Background: a model glider's nose has a camera deck and, under it, the battery. This part closes the nose smoothly when no camera is carried.

Requirements (mm; x aft from the nose, z up from the belly):
- It lies in a seat 1 deep, sunk into hull and deck cover. The seat's lower edge rises from z 81 at the nose to z 96 at x 178. Its rear edge is an arc on through (208, 129) to (259, 169).
- The outside continues the body's line. The body is widest below z 81 all along this length.
- Four push-in clips, 3 in diameter, hold it to holes in the hull at (84, 95) and (176, 106) on each side.
- It comes off by hand, without tools, for every battery change, so it must flex without cracking.
- Airspeed up to 25 m/s, outdoors.
- 10,000 a year.

It has to be light, smooth and springy, and it carries almost nothing. Tinted PET sheet, vacuum formed at 0.8 mm, does that; it bends where a stiff moulding would crack. In the 1 mm seat it lies flush with 0.2 mm of room beneath, so the airflow meets no raised edge.

The trimmed edge stays above the body's widest line everywhere. The shell therefore lifts straight off the forming plug, and the tool needs no loose pieces.

I trim the rear edge 1.2 mm short of its seat along x, which leaves at least 0.6 mm square to the sloping edge. That gap takes a fingernail, which starts the canopy off its clips. Four 3 mm holes locate the clips, drilled square to the curved surface so that the heads lie flat. One 6 mm vent hole is drilled in the top at x 150.

The model, in CadQuery:

```python
"""Canopy."""

import math
import cadquery as cq

FAR = 300  # reach of a cut that goes right through
SIDES = (-1, 1)  # left, right
NOSE = [
    (0, 43, 0, 37, 3, 40, 2, 2),
    (1.5, 50, 1.5, 31, 9.5, 40, 2, 2),
    (5, 59, 5, 25, 16, 40, 2, 2),
    (11, 70, 11, 19, 22.5, 41, 2, 2.1),
    (21, 84, 21, 13, 29, 43, 2.1, 2.1),
    (41, 106, 41, 7, 37, 49, 2.1, 2.2),
    (66, 127, 66, 3, 43, 56, 2.1, 2.3),
    (106, 151, 106, 0.5, 49, 64, 2.2, 2.5),
    (156, 167, 156, 0, 52.5, 70, 2.2, 2.5),
    (206, 171, 206, 5, 52.5, 75, 2.3, 2.5),
]
CANOPY_TO_PYLON = NOSE + [
    (266, 167, 266, 16, 50, 80, 2.5, 2.5),
    (310, 163.5, 310, 34, 44, 88, 2.5, 2.5),
    (365, 163, 365, 48, 35, 101, 2.4, 2.6),
    (412, 169, 412, 55, 31.5, 110, 2.4, 2.8),
    (440, 178, 440, 58, 31, 114, 2.5, 3),
    (458, 188, 462, 60, 31, 117, 2.6, 3),
    (480, 205, 486, 64, 30.5, 122, 2.7, 3),
    (497, 219, 508, 74, 29.5, 135, 2.7, 3),
    (511, 228, 524, 92, 28, 160, 2.6, 2.8),
    (523, 233.5, 535, 121, 26.5, 190, 2.3, 2.4),
    (532, 236.5, 540, 154, 25, 207, 2.1, 2),
    (538, 238, 548, 181, 24, 213, 2, 2),
    (545, 239.5, 559, 195, 23.5, 217, 2, 2),
    (549, 240, 564, 198, 23, 219, 2, 2),
]
CANOPY_WALL = 0.8
CANOPY_EDGE = [(0, 81), (178, 96), (208, 129), (259, 169)]  # sill, then the arc of the rear edge
CANOPY_HOLE = (150, 6)  # x, diameter
CANOPY_PINS = [(84, 95), (176, 106)]
PIN_D = 3
NAIL_GAP = 1.2  # behind the canopy, where a fingernail lifts it


def faired(rows, step):
    """More rows, on curves that pass through the given ones and never overshoot them."""
    spans = [max(math.dist(a[:2], b[:2]), math.dist(a[2:4], b[2:4])) for a, b in zip(rows, rows[1:])]
    rates = [[(q - p) / h for p, q in zip(a, b)] for a, b, h in zip(rows, rows[1:], spans)]
    inner = [[3 * (g + h) / ((g + 2 * h) / p + (2 * g + h) / q) if p * q > 0 else 0 for p, q in zip(a, b)] for a, b, g, h in zip(rates, rates[1:], spans, spans[1:])]
    slopes, starts = [rates[0], *inner, rates[-1]], [0]
    for span in spans:
        starts.append(starts[-1] + span)
    marks = [0]
    while marks[-1] < starts[-1]:  # close together where the rows are, and opening out gently
        marks.append(marks[-1] + min(step, *(0.7 * h + 0.15 * max(s - marks[-1], marks[-1] - s - h, 0) for s, h in zip(starts, spans))))
    out = []
    for mark in (m * starts[-1] / marks[-1] for m in marks):
        k = min(sum(s <= mark for s in starts), len(spans)) - 1
        h, t = spans[k], (mark - starts[k]) / spans[k]
        out.append([(1 + 2 * t) * (1 - t) ** 2 * a + t * (1 - t) ** 2 * h * p + t * t * (3 - 2 * t) * b + t * t * (t - 1) * h * q for a, b, p, q in zip(rows[k], rows[k + 1], slopes[k], slopes[k + 1])])
    return out


def ring(x_top, top, x_bottom, bottom, half, mid, above, below, first, count=28):
    """Points round one egg-shaped section, counted from the keel and beginning with first."""
    points = []
    for k in range(count):
        turn = 2 * math.pi * (k + first) / count
        up = (1 - math.cos(turn)) / 2
        z = bottom + (top - bottom) * up
        reach, power = (top - mid, above) if z > mid else (mid - bottom, below)
        y = half * max(1 - abs((z - mid) / reach) ** power, 0) ** (1 / power) if 1e-9 < up < 1 - 1e-9 else 0
        points.append(cq.Vector(x_bottom + (x_top - x_bottom) * up, math.copysign(y, math.sin(turn)), z))
    return points


def skin(rows, inset, first):
    """The smooth body through a table of sections, or the one that lies inset inside it."""
    rings, wires = [ring(*row, first) for row in faired(rows, 24)], []
    for i, points in enumerate(rings):
        before, after, moved = rings[max(i - 1, 0)], rings[min(i + 1, len(rings) - 1)], []
        for k, p in enumerate(points):
            nxt = points[(k + 1) % len(points)]
            along = sum(((b - a).normalized() for a, b in ((before[k], p), (p, after[k])) if a is not b), cq.Vector())
            around = (nxt - p).normalized() + (p - points[k - 1]).normalized()
            moved.append(p + along.cross(around).normalized() * inset)
        if i in (0, len(rings) - 1):
            normal = (points[9] - points[0]).cross(points[18] - points[0]).normalized()
            shift = cq.Vector(inset if i == 0 else -inset, 0, 0)
            moved = [p - normal * (p - points[0]).dot(normal) + shift for p in moved]
        edge = cq.Edge.makeSpline(moved, periodic=True, parameters=list(range(len(moved) + 1)))
        wires.append(cq.Wire.assembleEdges([edge]))
    return cq.Solid.makeLoft(wires)


def upper_skin(inset=0):
    return skin(CANOPY_TO_PYLON, inset, 3)


def rod(start, end, d):
    """A round bar between two points."""
    way = end - start
    return cq.Solid.makeCylinder(d / 2, way.Length, start, way)


def hit(body, start, way):
    """Where a line first meets a body's surface, and the normal there."""
    start = cq.Vector(start)
    line = cq.Edge.makeLine(start, start + cq.Vector(way) * (2 * FAR))
    ends = [v.Center() for v in line.intersect(body).Vertices()]
    at = min(ends, key=lambda p: (p - start).Length)
    side = max(body.Faces(), key=lambda f: f.Area())
    return at, side.normalAt(at)


def canopy_zone(short=0):
    """All that lies above the canopy's trimmed edge, which ends short of the seat's rear."""
    (x0, z0), *arc = CANOPY_EDGE
    first, middle, last = [(x - short, z) for x, z in arc]
    return (
        cq.Workplane("XZ")
        .moveTo(x0 - 10, z0 - 1)
        .lineTo(*first)
        .threePointArc(middle, last)
        .lineTo(last[0] + 15, last[1] + 10)
        .lineTo(x0 - 10, last[1])
        .close()
        .extrude(FAR, both=True)
    )


def canopy_holes(body):
    """Mouth, direction and diameter of the vent and of the four pins' holes."""
    at, normal = hit(body, (CANOPY_HOLE[0], 0, FAR), (0, 0, -1))
    holes = [(at, normal * -1, CANOPY_HOLE[1])]
    for x, z in CANOPY_PINS:
        for side in SIDES:
            at, normal = hit(body, (x, side * 80, z), (0, -side, 0))
            holes.append((at, normal * -1, PIN_D))
    return holes


outside = upper_skin()
canopy = (
    cq.Workplane(obj=outside)
    .cut(cq.Workplane(obj=upper_skin(CANOPY_WALL)))
    .intersect(canopy_zone(short=NAIL_GAP))
)
for at, way, d in canopy_holes(outside):
    canopy = canopy.cut(cq.Workplane(obj=rod(at - way, at + way * 2, d)))

result = canopy
```
